The camera mast of an outdoor patrol robot must come off for service, and this ring is the fixed half of that joint. Below, it is welded into an aluminium tube of 158.75 mm outside and 152.4 mm bore, whose top end is zero. Above, the mast's foot lands at 16 mm: it is 158.75 mm across and 10 mm thick, has a 104 mm bore, and is held by six M6 × 20 screws on a 122 mm circle. A 146 × 7 mm O-ring must seal the joint against rain. Cables and their plugs pass through the middle. A 300 N push on the head puts 158 N m on the joint. Yearly quantity: 150.

Everything here is concentric, so the ring is turned from thick-walled 6061 tube, which also welds to the tube below.

- A 151.6 mm spigot, 4 mm long, centres it in the lower tube for welding.
- The outside stays at 158.75 mm up to 10 mm, then steps in to 146 mm. With the mast's foot at 16 mm this leaves a 6 mm groove, which squeezes the 7 mm O-ring by 1 mm.
- A 103.9 mm spigot rises 4 mm into the foot's 104 mm bore and takes side load off the screws.
- The 96 mm bore leaves room for the cables.

Six M6 threads run right through. A 20 mm screw engages 10 mm, enough for aluminium: 158 N m loads the worst screw with about 4 × 158 / (6 × 0.122) = 860 N.

CAD program (build123d, mm):

```python
"""Collar top."""

from build123d import *

BELOW = (Align.CENTER, Align.CENTER, Align.MAX)
MAST_D = 158.75
MAST_SPIGOT = 151.6
COLLAR_Z = 617
SEAL_Z = 627
MAST_Z = 633
JOINT_PCD = 122


def circle(d, count, z=0, start=0):
    """Places on a pitch circle."""
    return [Rot(0, 0, start + 360 * k / count) * Pos(d / 2, 0, z) for k in range(count)]


def drill(places, d, depth):
    """Holes that go down from each place."""
    with Locations(*places):
        Cylinder(d / 2, depth, align=BELOW, mode=Mode.SUBTRACT)


def turned(profile, mode=Mode.ADD):
    """A body revolved about z from its (diameter, z) corners."""
    with BuildSketch(Plane.XZ, mode=Mode.PRIVATE) as half:
        Polygon(*[(d / 2, z) for d, z in profile], align=None)
    revolve(half.sketch, Axis.Z, mode=mode)


COLLAR_TOP_OUTSIDE = [(MAST_SPIGOT - 1, -4), (MAST_SPIGOT, -3.5), (MAST_SPIGOT, 0), (MAST_D, 0), (MAST_D, SEAL_Z - COLLAR_Z), (146, SEAL_Z - COLLAR_Z), (146, MAST_Z - COLLAR_Z), (103.9, MAST_Z - COLLAR_Z), (103.9, MAST_Z - COLLAR_Z + 3), (101.9, MAST_Z - COLLAR_Z + 4)]
COLLAR_TOP_INSIDE = [(98, -4), (96, -3), (96, MAST_Z - COLLAR_Z + 3.5), (97, MAST_Z - COLLAR_Z + 4)]

with BuildPart() as top:
    turned(COLLAR_TOP_OUTSIDE + COLLAR_TOP_INSIDE[::-1])
    drill(circle(JOINT_PCD, 6, MAST_Z - COLLAR_Z), 6, MAST_Z - COLLAR_Z + 4)

result = top.part
```
